- This cover closes the round encoder room at the back of a servo motor, and comes off whenever the encoder is serviced.
- Datum: the joint face at the tube's mouth, and the axis.
- Tube: 107 outside; mouth bored 99 for a depth of 8; four M4 threads on a 112 circle at 45°, in lugs 9.5 wide.
- Inside: a circuit board 58 across ends 4.5 within the mouth. Its plugs and wires lie behind it.
- It may stand out up to 15 beyond the joint face.
- Coolant splash, IP65, surfaces above 100 °C. No working load.
- 3,000 a year.

The lid carries no load, so a thin pressure die casting in A380 does the job, with a floor 2.5 thick. It stands out 11.5, which leaves 13.5 behind the board for plugs and wires.

A spigot 98.9 across and 6.5 long centres it in the 99 bore. The spigot has a groove for a 2 mm O-ring; groove and bore leave 1.5, a squeeze of 25%. Sealing on the bore keeps the joint face metal to metal, so screw torque doesn't set the squeeze. Only the joint face, spigot and groove are turned.

The flange is 5 thick and follows the tube and its four lugs, with 4.5 holes for the screws. An O-ring in a bore holds on after the screws are out. Two notches 1.5 deep, opposite each other at the flange's edge, therefore let a screwdriver lever the lid off evenly.

The model, in build123d:

```python
"""Encoder lid. z = 0 is the joint face."""

import functools
import math
from build123d import *

SPIGOT_L = 10
SPIGOT_PLAY = 0.1
CORD_GROOVE_W = 2.7
CORD_GROOVE_DEPTH = 1.5
DRAFT = 2  # degrees, on the flange's edge
DIE_STOCK = 0.6
CLEARANCE = {2.5: 2.7, 3: 3.4, 4: 4.5, 5: 5.5, 6: 6.6, 8: 9}
TUBE_D = 107
LID_PCD, LUG_W, LID_THREAD_L = 112, 9, 10
LID_SEAT_D = 99
LID_FLANGE_T, LID_CROWN_D, LID_H, LID_CROWN_R = 5, 101, 11.5, 3.5
LID_WALL, LID_SPIGOT_L, LID_BORE = 2.5, 6.5, 91
PRY_D, PRY_DEPTH, PRY_PCD, PRY_ANGLES = 8, 1.5, 110, (60, 240)  # notches to lever the lid off its O-ring
LUG_T, LUG_W, LUG_L, LUG_TUBE, LUG_BARREL_L, EARTH_WASHER_T = 1.7, 9.5, 18.25, 5.5, 8, 1.2  # this LUG_W, 9.5, replaces the 9 above and sets the lugs' width


def polar(radius, angle):
    return radius * math.cos(math.radians(angle)), radius * math.sin(math.radians(angle))


def rise(length, angle):
    return length * math.tan(math.radians(angle))


def section(*points, radii=None):
    """Half of a round piece's section, as (radius, z); radii rounds the corners of those numbers."""
    with BuildSketch(Plane.XZ) as half:
        Polygon(*points, align=None)
        for corner, radius in (radii or {}).items():
            fillet(half.vertices().sort_by_distance(points[corner])[0], radius)
    return half.sketch


def ring(inner, outer, low, high):
    return section((inner, low), (outer, low), (outer, high), (inner, high))


LID_SCREWS = [polar(LID_PCD / 2, 45 + 90 * i) for i in range(4)]
PRY_NOTCHES = [polar(PRY_PCD / 2, a) for a in PRY_ANGLES]


def spigot(seat, face, way, length=SPIGOT_L):
    """A spigot's outline from its face to its end, with a lead-in; way is the direction in which it stands."""
    r = (seat - SPIGOT_PLAY) / 2
    return [(r, face), (r, face + way * (length - 1)), (r - 0.6, face + way * length)]


def cord_groove(seat, face, way, start=3.5):
    """An O-ring's groove in such a spigot: floor radius, lower and upper z."""
    return (seat / 2 - CORD_GROOVE_DEPTH, *sorted((face + way * start, face + way * (start + CORD_GROOVE_W))))


LUG_REACH = LID_PCD / 2 + LUG_W / 2 + 3
LID_SPIGOT = spigot(LID_SEAT_D, 0, 1, LID_SPIGOT_L)
LID_GROOVE = cord_groove(LID_SEAT_D, 0, 1, start=1.6)


def lid_outline():
    with BuildSketch(Plane.XY.offset(DIE_STOCK)) as outline:
        Circle(TUBE_D / 2 + 0.1)
        with PolarLocations(LID_PCD / 2 - 4, 4, start_angle=45):
            SlotCenterToCenter(8, LUG_W + 0.2)
    return outline.sketch


@functools.cache
def encoder_lid_casting():
    end, seat, floor = LID_SPIGOT_L + DIE_STOCK, LID_SEAT_D / 2 + DIE_STOCK, LID_WALL - LID_H
    with BuildPart() as lid:
        extrude(lid_outline(), amount=-LID_FLANGE_T - DIE_STOCK, taper=DRAFT)
        revolve(section((0, -LID_FLANGE_T), (LID_CROWN_D / 2, -LID_FLANGE_T), (LID_CROWN_D / 2 - 0.4, -LID_H), (0, -LID_H), radii={2: LID_CROWN_R}), Axis.Z)
        revolve(section((0, DIE_STOCK), (seat + 0.3, DIE_STOCK), (seat, end), (0, end)), Axis.Z)
        revolve(section((0, floor), (LID_BORE / 2, floor), (LID_BORE / 2 + rise(end - floor, 2.5), end), (0, end), radii={1: 1.5}), Axis.Z, mode=Mode.SUBTRACT)
    return lid.part


with BuildPart() as lid:
    add(encoder_lid_casting())
    revolve(section((LUG_REACH, 0), *LID_SPIGOT, (LID_BORE / 2 - 1, LID_SPIGOT_L), (LID_BORE / 2 - 1, LID_SPIGOT_L + 2), (LUG_REACH, LID_SPIGOT_L + 2)), Axis.Z, mode=Mode.SUBTRACT)
    revolve(ring(LID_GROOVE[0], LID_SEAT_D / 2, *LID_GROOVE[1:]), Axis.Z, mode=Mode.SUBTRACT)
    with Locations(*LID_SCREWS):
        Hole(CLEARANCE[4] / 2)
    with Locations(*PRY_NOTCHES):
        Hole(PRY_D / 2, PRY_DEPTH)

result = lid.part
```
